The last joint of a painting robot ends in an aluminium barrel with a strain wave reducer in it. A front piece has to hold the reducer in, keep its grease inside and keep paint out.

Distances run forward from the front face of the reducer's case.

- Barrel: 78 mm outside, 70 mm bore, ending at 9.5.
- Reducer case: 70 mm across, an 18 mm thick flange with six through holes on a 62 mm circle. M4 threads lie behind them in the barrel. The case must be pressed against the barrel's inner shoulder; peak torque is 18 N·m.
- Turning parts: a collar of 53 mm up to 4.5, screw heads within 52.5 mm diameter up to 7.5, then a 40 mm shaft at up to 83 rpm.
- The shaft's lip seal is 40 × 50 × 4.
- A gauge hole in the shaft at 20.5 must stay free.
- 300 a year.

All the faces are concentric, so it is turned from 6061, drilled, and painted outside.

A spigot of 69.97 mm enters the barrel and presses on the reducer's case. The rim above it, 77 mm across, starts at 9.9 mm, which is 0.4 mm clear of the barrel's end. The screws' force therefore goes into the reducer and not into the barrel. Liquid gasket fills the gap.

Six long M4 screws run through cap and reducer flange into the barrel, so one set holds both. At 18 N·m each takes 18 / (6 × 0.031) = 97 N sideways.

Inside, a 55 mm bore gives the turning collar 1 mm all round and ends 1 mm beyond the screw heads. A 46 mm shoulder follows, and in front of it the 50 mm seat for the seal, 4 mm deep and open to the front, so the seal can be pressed in and changed from outside. The whole cap is 14.5 mm long, 6 mm short of the gauge hole's centre.

CAD program (OpenSCAD, mm):

```openscad
// Seal cap. z runs forward along the shaft's axis; the front face of the reducer's case is at z = 56.5.

$fn = 96;

LEAD_IN = 0.5;
BARREL_R = 39;
BARREL_X = 66;
GUARD_SEAL_D = 50;
SEAL_W = 4;
T_OUTPUT_X = 57;
CAP_TOP = 71;
PLAY = 0.03;

// The reducer unit
T_UNIT_OUTPUT = 53;
T_UNIT_FLANGE = 70;
T_UNIT_FLANGE_Z = 0.5;

// M4 screws
SCREW_CLEARANCE = 4.5;
SCREW_CIRCLE = 62;
SCREW_COUNT = 6;
SCREW_START = 30;

CAP_FOOT = T_OUTPUT_X - T_UNIT_FLANGE_Z;

eps = 0.01;

// Places on a bolt circle.
module ring(d, count, start = 0) {
    for (k = [0 : count - 1])
        rotate([0, 0, start + 360 * k / count])
            translate([d / 2, 0, 0])
                children();
}

// The half section, both ends chamfered outside.
module seal_cap_section() {
    bore_r = T_UNIT_OUTPUT / 2 + 1;
    foot_r = (T_UNIT_FLANGE - PLAY) / 2;
    rim_r = BARREL_R - 0.5;
    rim_z = BARREL_X + 0.4;
    seal_r = GUARD_SEAL_D / 2;

    polygon([
        [bore_r, CAP_FOOT],
        [foot_r - LEAD_IN, CAP_FOOT],
        [foot_r, CAP_FOOT + LEAD_IN],
        [foot_r, rim_z],
        [rim_r, rim_z],
        [rim_r, CAP_TOP - LEAD_IN],
        [rim_r - LEAD_IN, CAP_TOP],
        [seal_r + 0.3, CAP_TOP],
        [seal_r, CAP_TOP - 0.3],
        [seal_r, CAP_TOP - SEAL_W],
        [23, CAP_TOP - SEAL_W],
        [23, CAP_TOP - SEAL_W - 2],
        [bore_r, CAP_TOP - SEAL_W - 2]
    ]);
}

difference() {
    rotate_extrude()
        seal_cap_section();

    // Clearance holes
    ring(SCREW_CIRCLE, SCREW_COUNT, SCREW_START)
        translate([0, 0, CAP_FOOT - eps])
            cylinder(d = SCREW_CLEARANCE, h = CAP_TOP - CAP_FOOT + 2 * eps);
}
```
